Two hydraulic cylinders push and pull a forklift's mast frame. Each rod ends in an eye, held by a 25 mm pin between a pair of lugs on the rear of the frame's cross plate. Design the lug; all four are alike.

The eye is 56 in diameter and 20 wide, and must be free to slide 4 mm each way along the pin. Keep it at least 5 mm off the plate while it swings by 2°. Measured from the pin's axis, the plate ends 60 below and has a window 55 above.

A cylinder pushes with up to 15.3 kN and pulls with 9.3 kN. With the eye at one end of its slide, one lug takes 60% of that. The two holes of a pair must line up well enough for the pin to go in by hand. Make 600 a year.

With the eye at one end of its slide, the lug sees 9.2 kN pushing and 5.6 kN pulling. A 12 mm S355 plate is ample: the pin bears on it with 9,200 / (25 × 12) = 31 MPa, and beside the hole 31 × 12 mm carries the pull at 15 MPa.

The pin's axis stands 35 off the plate, so the 56 mm eye clears it by 7. The lug is 56 high, as high as the eye, which gives a long weld and stays within the room above and below. Its free end is rounded almost to a half circle, leaving 15.5 round the hole.

The outline is laser cut. The 25 mm hole is drilled and reamed through each pair after welding, because weld shrinkage would pull finished holes out of line.

The model, in CadQuery:

```python
"""Reach lug."""

import cadquery as cq

REACH_PIN_D = 25
REACH_LUG = (35, 28, 12)


def lug(reach, r, t, pin):
    return (
        cq.Workplane("XY")
        .box(reach + r, 2 * r, t, centered=False)
        .translate((-reach, -r, 0))
        .edges("|Z and >X")
        .fillet(r - 1)
        .faces(">Z")
        .workplane(origin=(0, 0, 0))
        .hole(pin)
    )


result = lug(*REACH_LUG, REACH_PIN_D)
```
